When a short circuit pulls in a breaker's armature, the striker on its front first turns a trip lever and then knocks the live contact arm open, all within 2.8 mm. From the armature's front face, its 1.74 mm hole is 4.0 mm deep and ends in a cone with a 0.6 mm well behind it; ahead lie a return spring of 2.1 mm bore and the fixed steel pole, whose 2.0 mm bore ends at 11.5 mm; the lever waits at 20.0 mm, 1.2 mm or more to one side of the axis, and must be met after 0.6 mm, while the arm, 2 mm thick and on the axis, is about 2.2 mm from the striker at rest. At 6 kA the saturated armature pushes with about 30 N; 250 V may stand between arm and release, and 300,000 a year are needed.

A steel pin would be stronger, but it would carry flux across the armature's working gap and join the release to the live arm. The striker is therefore injection moulded in glass-filled PBT, which is neither magnetic nor conducting.

It is a 1.8 mm pin, 23.4 mm long, with 4.0 mm of it pressed into the armature. A 0.2 mm chamfer seats in the cone. The gate is at this end, so its stub disappears in the well. The pin has 0.1 mm of room all round in the pole, which guides it.

The head is 4.4 mm across and 1.2 mm thick. Its rim overlaps the lever by 1.0 mm and its middle meets the arm, so one flat face strikes both, in the right order because the lever stands nearer.

At full stroke 10.7 mm stand free of the pole. With its 0.1 mm of room the pole only props the pin; the armature clamps it 8.7 mm further back, which lowers the factor from 1.57, for a pin clamped at the pole, to 1.30. Such a pin buckles at 1.30² x 9,000 x 0.515 / 10.7² = 68 N, against 30 N.

The part in OpenSCAD (millimetres):

```openscad
// Striker, along +X from its chamfered end, which sits 4.0 mm behind the armature's front face.

$fn = 96;

SHAFT = [9, 51];
PADDLE = [-1, -6.5];
PADDLE_R = 1.1;
YOKE_T = 1.5;
YOKE_R = 2;
YOKE = [[-19.9, 39.3], [-19.9, 52.45, YOKE_R], [-3.5, 52.45, YOKE_R], [-3.5, 39.3]];
BOBBIN_L = 19.2;
BOBBIN_END = 1;
ARMATURE_L = 9.4;
STRIKER_D = 1.8;
STRIKER_HEAD = [4.4, 1.2];
STRIKER_IN = 4;
STRIKER_GAP = 0.55;
STRIKER_CHAMFER = 0.2;
BOBBIN_X = YOKE[2][0] - YOKE_T / 2 - BOBBIN_L;
GAP_X = BOBBIN_X + BOBBIN_END + ARMATURE_L;
STRIKER_L = SHAFT[0] + PADDLE[0] - PADDLE_R - STRIKER_GAP - GAP_X + STRIKER_IN;

module striker() {
    rotate([0, 90, 0])
        rotate_extrude()
            polygon([
                [0, 0],
                [STRIKER_D / 2 - STRIKER_CHAMFER, 0],
                [STRIKER_D / 2, STRIKER_CHAMFER],
                [STRIKER_D / 2, STRIKER_L - STRIKER_HEAD[1]],
                // its rim turns the trip lever, its middle hits the arm
                [STRIKER_HEAD[0] / 2, STRIKER_L - STRIKER_HEAD[1]],
                [STRIKER_HEAD[0] / 2, STRIKER_L],
                [0, STRIKER_L]
            ]);
}

striker();
```
